At each end of two guide rods a steel bar sits on a square peg, and this small piece keeps it from coming off. The bar's hole is 12 mm square with a 0.5 mm chamfer, and the face around it is flat for 16 mm across. The peg ends 0.2 mm below that face and has an M5 thread on its axis for a countersunk screw, 16 mm long with an 11.2 mm head, of which at least 10 mm should engage.

A blocked arm can pull the bar outward with about 900 N. The ends stand out beside a seated patient and get wiped with disinfectant, so nothing may catch on clothing. With four per chair, that makes 1,200 a year.

Clothing and disinfectant decide most of this: a smooth disc that needs no coating, turned from 303 stainless bar.

The diameter is 16 mm, the full flat of the bar's face. It overlaps the chamfered square hole on all four sides, with about 38 mm² in contact, so 900 N press with 24 MPa.

At 3.5 mm thickness the countersink takes the whole 11.2 mm head, which ends flush, and leaves a 0.65 mm cylindrical land at the bottom of the 5.5 mm bore. The screw then reaches 12.3 mm into the rod. The outer edge has a 1 mm chamfer, so sleeves slide over it.

The model, in build123d:

```python
"""Rod washer."""

from build123d import *

PITCH = {3: 0.5, 4: 0.7, 5: 0.8, 6: 1}  # ISO metric coarse threads
SINK = 2.24  # ISO 10642 head, in diameters


def facing(at, way, x=None):
    """The place of a copy whose z axis points along way."""
    return Plane(origin=at, z_dir=way, x_dir=x).location


ROD_WASHER_T = 3.5
ROD_WASHER_PROFILE = [(2.75, 0), (8, 0), (8, 2.5), (7, ROD_WASHER_T), (5 * SINK / 2, ROD_WASHER_T), (2.75, ROD_WASHER_T + 2.75 - 5 * SINK / 2)]


def section(points):
    """Half the section of a round piece: (radius, z)."""
    with BuildSketch(Plane.XZ, mode=Mode.PRIVATE) as half:
        Polygon(*points, align=None)
    return half.sketch


def drill(holes):
    """Cuts drilled, tapped and countersunk holes in the piece that is being built."""
    for h in holes:
        r, core = h.d / 2, (h.d - PITCH[h.d] * (0 < h.thread < h.depth) if h.thread else h.d) / 2
        mouth = [(h.sink / 2, 0), (r, h.sink / 2 - r)] if h.sink else [(r, 0)]
        step = [(r, h.thread), (core, h.thread)] if core < r else []
        tool = Solid.revolve(Face(Wire.make_polygon([(x, 0, z) for x, z in [(0, 0), *mouth, *step, (core, h.depth), (0, h.depth + 0.6 * core)]])), 360, Axis.Z)
        add(facing(h.at, h.along) * tool, mode=Mode.SUBTRACT)


profile = ROD_WASHER_PROFILE
holes = ()

with BuildPart() as piece:
    revolve(section(profile), Axis.Z)
    drill(holes)

result = piece.part
```
